Turns on a robot's vertical first axis and carries the shoulder. Datum: axis Z, floor Z 0, X forward, Y left, mm. Reducer case below at Z 290: 240 pilot, sixteen M10 on 266. M16 stop screw at X 160. Inside, greased: a 180 gear at Z 312–328, a 100 × 10 bearing from Z 333, a 92 × 12 seal above, a 70 tube to Z 380. Two motors, 110 pilot, four M8 on 145: upright at Y 110, flange Z 368; on the shoulder axis (X 150, Z 525), flange Y −4. Shoulder reducer at Y −52: 150 pilot, twelve M12 on 86; peak 2,800 N m. Stop pin 36 × 28 at X 76.4, Y −46, Z 397.5; 41 kN across it at Y −63. M6 pairs: clamp, X 21, Y −26/14, Z 586; guard, X ±40, Y −152, Z 306; stay, X −50/−10, Y 186, Z 345. One M6 for the cover's pillar: X 230, Y −4, Z 525. For zeroing only, loose 8 mm pins lock it to the base at X −148, Y 66, and to the upright arm at X 236, Z 617. Two eyebolts lift the whole robot, 259 kg with its gripper. 2,000 yearly.

So many faces at odd heights call for a casting. I choose grey iron, sand-cast on its side, with 1.5° of draft each way from the centre plane and stock for milling from five sides.

A round skirt spreads the load into the reducer's bolt circle. An upright rises from it to the shoulder, dished on the motor side. Between shoulder reducer and motor stands a web 24 mm thick. The twelve M12 heads span 104 mm, so they fit inside the motor's 110 mm pilot bore, and the motor closes over them. At 2,800 N m each screw sees 2,800 / (12 × 0.043) = 5.4 kN across it.

The stop pin gets a boss of its own, as its load comes from the side. Gear, bearing and seal seats are stepped so that all are bored from below in one setting, which keeps them on one axis. One threaded port lets grease in to the shoulder's gears, and another lets it out of the gear space below. Two M12 threads take eyebolts.

The part in CadQuery (millimetres):

```python
"""Turret."""

import math
import cadquery as cq

J2_AHEAD = 150
J2_HIGH = 525
J2_TRAVEL = (-100, 160)
J2_STOP_R = 140
CRUSH_SPLAY = 18
STOP_PIN = 36
PIN_DEEP = 28
PIN_SCREWS = [(10, 0), (-10, 0)]
ZERO_PIN = 8
J1_ZERO_AT = (-148, 66)
J2_ZERO_AT = (86, 92)
FRONT, BACK, LEFT, RIGHT, UP, DOWN = (cq.Vector(*v) for v in ((1, 0, 0), (-1, 0, 0), (0, 1, 0), (0, -1, 0), (0, 0, 1), (0, 0, -1)))


def on(axis, level, points):
    """Points on a face that is square to the axis: (y, z) across X, (x, z) across Y, (x, y) across Z."""
    k = [abs(c) for c in axis.toTuple()].index(1)
    return [cq.Vector(*p[:k], level, *p[k:2]) for p in points]


def circle(d, count, phase=0, centre=(0, 0)):
    turns = [math.radians(phase + 360 * k / count) for k in range(count)]
    return [(centre[0] + d / 2 * math.cos(t), centre[1] + d / 2 * math.sin(t)) for t in turns]


def oblong(u0, v0, u1, v1, r=0):
    """An outline is a list of corners (u, v, radius)."""
    return [(u0, v0, r), (u1, v0, r), (u1, v1, r), (u0, v1, r)]


PITCH = {3: 0.5, 4: 0.7, 5: 0.8, 6: 1, 8: 1.25, 10: 1.5, 12: 1.75, 16: 2, 20: 1.5}
CLEARANCE = {3: 3.4, 4: 4.5, 5: 5.5, 6: 6.6, 8: 9, 10: 11, 12: 13.5, 16: 18}
DRAFT = 1.5
LEAD_IN = 0.5
GROOVE = (4, 2.3)  # 3 mm O-ring cord: width and depth of its face groove
TAPER_PLUG = (10, 1, 8)  # DIN 906: thread, pitch, length
J1_CLAMP = dict(high=42, holes=40)
BIG_MOTOR = dict(pilot=110, bolts=145, screw=8)  # J1 and J2, 2.7 kW
J1_REDUCER = dict(pilot=240, carrier=220, case_bolts=266, case_count=16, case_screw=10)
J2_REDUCER = dict(wide=36, carrier=150, hub_bolts=86, hub_count=12, hub_screw=12)
PILOT_LONG, CARRIER_PROUD = 10, 8
J1_MODULE = 2
J1_PINION = 22
J1_WHEEL = 88
B6816 = dict(outside=100, wide=10)
J1_FACE = 290
TUBE_D = 70
STOP_R = 160
J1_CLAMP_Z, J1_CLAMP_Y = (82, 586), -6  # both clamps stand on the J1 axis with 474 mm clear between them: 360 degrees a metre, where the 4.5 mm cables bear 400
DECK, J1_MOTOR_Y = 368, J1_MODULE * (J1_PINION + J1_WHEEL) / 2
J2_AT, J2_FACE, J2_WEB, J2_MOTOR_Y, SEAM_Y = (J2_AHEAD, J2_HIGH), -96, -28, -4, 40
J2_SEAT = J2_FACE + J2_REDUCER["wide"] + CARRIER_PROUD
UPRIGHT = [(50, 285, 8), (182, 285, 14), (264, 425, 60), (264, 639, 38), (36, 639, 60), (36, 440, 60)]
WELL = [(66, 388, 12), (222, 388, 12), (250, 432, 40), (250, 625, 24), (52, 625, 44), (52, 442, 40)]
PILLAR_AT = (230, J2_HIGH)
PEDESTAL_Y, GREASE_AT, HOOD_STAY_SCREWS = 186, (12, 318), [(-50, 345), (-10, 345)]
GUARD_Y = -152
GUARD_SCREWS = [(-40, 306), (40, 306)]
J2_STOP_Y, J2_STOP_ANGLE, J2_INLET = -46, 270 - sum(J2_TRAVEL) / 2, cq.Vector(263.5, -18, J2_HIGH + 40)
# The pin stands where the axes of its two cups meet.
J2_STOP_AT = circle(2 * J2_STOP_R / math.cos(math.radians(CRUSH_SPLAY)), 1, J2_STOP_ANGLE, J2_AT)[0]
TURRET_TOOLING = on(DOWN, J1_FACE - 6, [(94, 94), (-94, 94), (-123, -51)])  # fixture holes
EYEBOLT_SEATS, EYEBOLT, EYEBOLT_DEEP, EYEBOLT_FACE = [cq.Vector(100, -16, 636), cq.Vector(-55, -55, 370)], 12, 22, 32


def corners(outline, inset=0):
    """Each corner of an outline, moved inward, as the start, middle and end of its arc."""
    points = [cq.Vector(p[0], p[1]) for p in outline]
    hand = math.copysign(1, sum(a.cross(b).z for a, b in zip(points, points[1:] + points[:1])))
    arcs = []
    for k, p in enumerate(points):
        a, b = (p - points[k - 1]).normalized(), (points[(k + 1) % len(points)] - p).normalized()
        turn = math.atan2(a.cross(b).z, a.dot(b)) * hand
        inward = UP.cross(a + b).normalized() * hand
        p = p + inward * (inset / math.cos(turn / 2))
        r = max(outline[k][2] - math.copysign(1, turn) * inset, 1) if outline[k][2] else 0
        reach, sag = r * abs(math.tan(turn / 2)), math.copysign(r / math.cos(turn / 2) - r, turn)
        arcs.append([(q.x, q.y) for q in (p - a * reach, p + inward * sag, p + b * reach)])
    return arcs


def draw(workplane, outline, inset=0):
    """Draws an outline as a closed wire."""
    arcs = corners(outline, inset)
    path = workplane.moveTo(*arcs[0][2])
    for start, middle, end in arcs[1:] + arcs[:1]:
        path = path.lineTo(*start)
        if start != end:
            path = path.threePointArc(middle, end)
    return path.close()


def sketch(axis, level, outline, inset=0):
    """An outline on a face that is square to the axis."""
    name = ("YZ", "XZ", "XY")[[abs(c) for c in axis.toTuple()].index(1)]
    return draw(cq.Workplane(name, origin=on(axis, level, [(0, 0)])[0].toTuple()), outline, inset)


def drafted(outline, parting, *ends):
    """A block along Y that tapers away from its parting to each end (level, edge radius)."""
    slope = math.tan(math.radians(DRAFT))
    levels = sorted([parting, *(e[0] for e in ends)])
    wires = [sketch(LEFT, level, outline, slope * abs(level - parting)).val() for level in levels]
    block = cq.Workplane(obj=cq.Solid.makeLoft(wires, True))
    for level, radius in ends:
        if radius:
            block = block.faces(">Y" if level > parting else "<Y").edges().fillet(radius)
    return block


def spun(points, axis, profile):
    """A body of revolution at each point, from corners (radius, height) or (radius, height, corner radius)."""
    across = LEFT if abs(axis.x) > 0.9 else FRONT
    half = cq.Workplane(cq.Plane((0, 0, 0), across.toTuple(), across.cross(axis).toTuple()))
    body = draw(half, [(*p, 0)[:3] for p in profile]).revolve(360, (0, 0, 0), (0, 1, 0)).val()
    return cq.Workplane().newObject([body.moved(cq.Location(p)) for p in points])


# The tools below cut a round form into a face at each point. The axis points out of the face.


def drill(points, axis, d, depth):
    return spun(points, axis, [(0, 1), (d / 2, 1), (d / 2, -depth), (0, -depth - d / 2 * math.tan(math.radians(20)))])


def stepped(points, axis, d, depth, core, core_depth):
    """A hole that is finished to d over a narrower, deeper drilling."""
    tip = core / 2 * math.tan(math.radians(20))
    return spun(points, axis, [(0, 1), (d / 2, 1), (d / 2, -depth), (core / 2, -depth), (core / 2, -core_depth), (0, -core_depth - tip)])


def tap(points, axis, m, depth, pitch=None):
    pitch = pitch or PITCH[m]
    return stepped(points, axis, m, depth, round(m - pitch, 1), depth + 2 * pitch)


def ream(points, axis, d, depth, under=1):
    return stepped(points, axis, d, depth, d - 0.2, depth + under)


def bore(points, axis, d, depth, above=0):
    """A flat-bottomed recess; above: what is cleared over the face too."""
    return spun(points, axis, oblong(0, -depth, d / 2, above))


def seat(points, axis, d, depth):
    """An H7 bore with its lead-in, for a bearing, seal or pilot."""
    return spun(points, axis, [(0, 0), (d / 2 + LEAD_IN, 0), (d / 2, -LEAD_IN), (d / 2, -depth), (0, -depth)])


def ring_groove(points, axis, d):
    wide, depth = GROOVE
    return spun(points, axis, oblong((d - wide) / 2, -depth, (d + wide) / 2, 0))


def pocket(axis, level, outline, depth):
    """A milled pocket over the outline of its floor."""
    floor = sketch(axis, level, outline)
    return floor.extrude(depth * axis.dot(floor.plane.zDir))


def face(axis, level, u0, v0, u1, v1, stock=10):
    """Mills a face flat over a rectangle."""
    return pocket(axis, level, oblong(u0, v0, u1, v1), stock)


def around(centre, points):
    return [(centre[0] + p[0], centre[1] + p[1], *p[2:]) for p in points]


def case_bolts(reducer, centre=(0, 0)):
    return circle(reducer["case_bolts"], reducer["case_count"], 180 / reducer["case_count"], centre)


def hub_bolts(reducer, centre=(0, 0)):
    return circle(reducer["hub_bolts"], reducer["hub_count"], 180 / reducer["hub_count"], centre)


def case_seal(reducer):
    return (reducer["pilot"] + reducer["carrier"]) / 2


def hub_seal(reducer):
    """The O-ring parts the grease from the open air: outside the bolts, where their heads lie in the grease."""
    return reducer["carrier"] - 17


def motor_seat(axis, level, centre, motor, depth, thread):
    middle = on(axis, level, [centre])
    return (
        seat(middle, axis, motor["pilot"], depth)
        .add(ring_groove(middle, axis, motor["pilot"] + 10))
        .add(tap(on(axis, level, circle(motor["bolts"], 4, 45, centre)), axis, motor["screw"], thread))
    )


def plug_holes(points, axis, above=0):
    """For taper plugs. The thread ends above a narrower drilling, so that no plug can be driven through."""
    return tap([p + axis * above for p in points], axis, TAPER_PLUG[0], TAPER_PLUG[2] + 2 + above, pitch=TAPER_PLUG[1])


ORIGIN, CENTRE = cq.Vector(0, 0, 0), [(0, 0)]

skin = (
    spun([ORIGIN], UP, [(0, 275), (151, 275), (151, 326, 12), (98, 378), (0, 378)])
    .intersect(drafted(oblong(-160, J1_FACE - 5.8, 160, DECK + 6), 0, (-160, 0), (160, 0)))
    .union(drafted(UPRIGHT, 0, (-42, 7), (SEAM_Y, 3)))
    .union(spun(on(LEFT, 0, [J2_AT]), RIGHT, [(0, 20), (110, 20), (108, 60), (0, 60)]))
    .union(spun(on(LEFT, 0, [J2_STOP_AT]), RIGHT, [(0, 20), (33, 20), (32, 3 - J2_STOP_Y), (0, 3 - J2_STOP_Y)]))
    .union(drafted(oblong(J1_CLAMP["high"] / 2 - 3, J1_CLAMP_Z[1] - 19, 48, J1_CLAMP_Z[1] + 19, 3), 0, (J1_CLAMP_Y - 30, 2), (J1_CLAMP_Y + 30, 2)))  # pad for the harness clamp
    .union(drafted(oblong(-76, 292, 76, 377, 10), 0, (PEDESTAL_Y + 3, 3)))
    .union(drafted(oblong(-58, 288, 58, 324, 8), 0, (GUARD_Y - 3, 2)))
    .union(drafted(oblong(J1_ZERO_AT[0] - 14, J1_FACE - 5, -100, J1_FACE + 26, 5), 0, (J1_ZERO_AT[1] + 13, 3), (-8, 3)))  # ear for the zero pin
)

room = (
    spun([ORIGIN], UP, [(0, 275), (116, 275), (116, 297), (91, 297), (91, 330), (32, 330), (32, 380), (0, 380)])
    .union(drafted(WELL, SEAM_Y + 1, (J2_MOTOR_Y + 3, 5)))
    .union(spun(on(LEFT, 0, [J2_AT]), RIGHT, [(0, 0), (52, 0), (50, 25), (0, 25)]))
)

turret = (
    skin.cut(room)
    .cut(drill(TURRET_TOOLING, DOWN, CLEARANCE[6], 68))
    .cut(plug_holes([J2_INLET], FRONT, above=1))  # grease goes in here, through the motor's pocket and the J2 reducer, and out at the lower arm's plugs
    .cut(drill([J2_INLET], FRONT, 7, 82))
)

# underside: J1 reducer, centre gear, its bearing and the tube's seal
turret = (
    turret.cut(face(DOWN, J1_FACE, -170, -160, 195, 160))
    # pilot, O-ring groove and tapped holes for the reducer's case
    .cut(seat(on(DOWN, J1_FACE, CENTRE), DOWN, J1_REDUCER["pilot"], PILOT_LONG + 0.1))
    .cut(ring_groove(on(DOWN, J1_FACE + PILOT_LONG + 0.1, CENTRE), DOWN, case_seal(J1_REDUCER)))
    .cut(tap(on(DOWN, J1_FACE, case_bolts(J1_REDUCER)), DOWN, J1_REDUCER["case_screw"], 2 * J1_REDUCER["case_screw"] + 3))
    .cut(bore(on(DOWN, 300, CENTRE), DOWN, 188, 33))
    .cut(seat(on(DOWN, 333, CENTRE), DOWN, B6816["outside"], B6816["wide"]))
    .cut(seat(on(DOWN, 343, CENTRE), DOWN, 92, 13))
    .cut(bore(on(DOWN, 356, CENTRE), DOWN, TUBE_D + 3, 23))
    .cut(tap(on(DOWN, J1_FACE, [(STOP_R, 0)]), DOWN, 16, 28))
    .cut(ream(on(DOWN, J1_FACE, [J1_ZERO_AT]), DOWN, ZERO_PIN, 27))
)

# deck: J1 motor
turret = (
    turret.cut(face(UP, DECK, -120, SEAM_Y + 2, 120, 195))
    .cut(motor_seat(UP, DECK, (0, J1_MOTOR_Y), BIG_MOTOR, 6, 16))
    .cut(bore(on(UP, DECK - 6, [(0, J1_MOTOR_Y)]), UP, 54, 54))
)

# top: spot faces and threads for the eyebolts
turret = (
    turret.cut(bore(EYEBOLT_SEATS, UP, EYEBOLT_FACE, 0, above=4))
    .cut(tap(EYEBOLT_SEATS, UP, EYEBOLT, EYEBOLT_DEEP))
)

# shoulder: J2 reducer on the right, its motor on the left
turret = (
    turret.cut(face(RIGHT, J2_SEAT - 5, 30, 374, 330, 645))
    # pilot, O-ring groove and bolt holes for the reducer's carrier
    .cut(seat(on(RIGHT, J2_SEAT - 5, [J2_AT]), RIGHT, J2_REDUCER["carrier"], 5))
    .cut(ring_groove(on(RIGHT, J2_SEAT, [J2_AT]), RIGHT, hub_seal(J2_REDUCER)))
    .cut(drill(on(RIGHT, J2_SEAT, hub_bolts(J2_REDUCER, J2_AT)), RIGHT, CLEARANCE[J2_REDUCER["hub_screw"]], J2_WEB - J2_SEAT + 3.5))
    .cut(bore(on(RIGHT, J2_SEAT, [J2_AT]), RIGHT, 40, J2_WEB - J2_SEAT + 4))
    .cut(pocket(RIGHT, J2_STOP_Y, around(J2_STOP_AT, [(-38, -23, 11), (38, -23, 11), (38, 18, 11), (8, 36, 11), (-38, 36, 11)]), 4))
    # the bore that takes the stop pin's load, at up to 310 MPa on the iron, and the threads that hold and clock the pin
    .cut(seat(on(RIGHT, J2_STOP_Y, [J2_STOP_AT]), RIGHT, STOP_PIN, PIN_DEEP + 0.2))
    .cut(tap(on(RIGHT, J2_STOP_Y + PIN_DEEP + 0.2, circle(2 * PIN_SCREWS[0][0], 2, J2_STOP_ANGLE, J2_STOP_AT)), RIGHT, 6, 11))
    .cut(ream(on(RIGHT, -42, around(J2_AT, [J2_ZERO_AT])), RIGHT, ZERO_PIN, 14))
    .cut(face(RIGHT, GUARD_Y, -70, 275, 70, 340))
    .cut(tap(on(RIGHT, GUARD_Y, GUARD_SCREWS), RIGHT, 6, 10))
    .cut(pocket(LEFT, J2_MOTOR_Y, around(J2_AT, oblong(-70, -70, 92, 70, 11)), 4))
    .cut(motor_seat(LEFT, J2_MOTOR_Y, J2_AT, BIG_MOTOR, J2_MOTOR_Y - J2_WEB, 16))
    .cut(tap(on(LEFT, J2_MOTOR_Y, [PILLAR_AT]), LEFT, 6, 12))
    .cut(face(LEFT, PEDESTAL_Y, -85, 285, 85, 380))
    .cut(tap(on(LEFT, PEDESTAL_Y, HOOD_STAY_SCREWS), LEFT, 6, 12))
    .cut(tap(on(LEFT, PEDESTAL_Y, [GREASE_AT]), LEFT, 10, 12))  # J1 grease outlet
    .cut(drill(on(LEFT, PEDESTAL_Y, [GREASE_AT]), LEFT, 6, 56))
)

# back: the harness clamp
pad = (J1_CLAMP_Y, J1_CLAMP_Z[1])
turret = (
    turret.cut(pocket(BACK, J1_CLAMP["high"] / 2, around(pad, oblong(-36, -25, 36, 25, 11)), 4))
    .cut(tap(on(BACK, J1_CLAMP["high"] / 2, circle(J1_CLAMP["holes"], 2, 0, pad)), BACK, 6, 12))
)

result = turret
```
